Hire crews change propellers often, so the stud that carries one must be replaceable apart from the motor. The part sits on the flat top of a drone motor's rotor, 20 mm across, with three M2.5 threads 4 mm deep, evenly spaced at radius 6.6; the 4 mm shaft stands 1.5 mm above that face, as it is pressed in from below until it stops in the first adapter. On it goes a propeller with a hub 15 mm across and 5 mm thick and a 5.1 mm bore, then a 1 mm washer and an M5 locknut up to 6.2 mm high. It transmits 0.31 N m and 15 N of thrust at up to 11,400 rpm, and must take blade strikes. We need 1,600 a year, plus spares.

A blade strike bends the stud first, so I turn flange and stud in one piece from 7075-T6, which has about twice the yield strength of 6061 at nearly the same weight.

The flange matches the rotor's 20 mm face and is 3 mm thick. Its three screws lie partly under the propeller's hub, so they must not stand up: the countersinks are 6 mm wide, which puts the heads 0.2 mm below the seat and leaves about 1.3 mm of flange under the cones. The propeller then bears on the flange and not on the screws.

A 4.05 mm recess, 1.5 mm deep, fits over the shaft's end and centres the adapter, as the screws alone have play. The first adapter sits flat, as its own recess sets the shaft's height. A spare with the same recess may not: with ±0.1 mm on the depth, its recess can be 0.2 mm shallower than the first one's, and the shaft then holds its flange off the rotor. So the spare is a second version, with the recess 1.7 mm deep: at its shallowest, 1.6 mm, it still takes the highest shaft, which stands 1.6 mm. The first adapter keeps 1.5 mm, or the shaft would go in 0.2 mm too far. The two look alike, so they are bagged under separate part numbers.

The 5 mm stud is threaded M5 and stands 17.5 mm above the seat. Hub, washer and nut take at most 12.2 mm, so the locknut's insert is always fully engaged. A chamfer at the tip starts the nut.

CAD program (CadQuery, mm):

```python
"""Propeller adapter."""

from math import cos, radians, sin
import cadquery as cq

M25_CLEAR = 2.7
BELL_TOP = 39
NECK_D = 20
SHAFT_TOP = 40.5
ADAPTER_FLANGE, ADAPTER_BOLT_RADIUS, ADAPTER_BOLTS, PILOT_D, PILOT_DEPTH = 3, 6.6, 3, 4.05, SHAFT_TOP - BELL_TOP
SINK_D = 5.6
SINK_UNDER = 0.2  # countersunk heads lie so far under a face that something else bears on
STUD_D = 5
STUD_TOP = 59.5
LEAD = 0.3


def polar(radius, angle):
    return radius * cos(radians(angle)), radius * sin(radians(angle))


def section(points):
    """The half section of a round piece, from (radius, z) corners."""
    return cq.Workplane("XZ").polyline(points).close()


def adapter_holes():
    return [polar(ADAPTER_BOLT_RADIUS, (k + 0.5) * 360 / ADAPTER_BOLTS) for k in range(ADAPTER_BOLTS)]


def adapter_outside():
    top = STUD_TOP - BELL_TOP
    return [(NECK_D / 2, 0), (NECK_D / 2, ADAPTER_FLANGE), (STUD_D / 2, ADAPTER_FLANGE), (STUD_D / 2, top - 2 * LEAD), (STUD_D / 2 - 2 * LEAD, top)]


adapter = (
    section([(0, 0), *adapter_outside(), (0, STUD_TOP - BELL_TOP)])
    .revolve(360, (0, 0, 0), (0, 1, 0))
    .cut(cq.Workplane("XY").circle(PILOT_D / 2).extrude(PILOT_DEPTH))
    .copyWorkplane(cq.Workplane("XY", origin=(0, 0, ADAPTER_FLANGE)))
    .pushPoints(adapter_holes())
    .cskHole(M25_CLEAR, SINK_D + 2 * SINK_UNDER, 90)
)

result = adapter
```
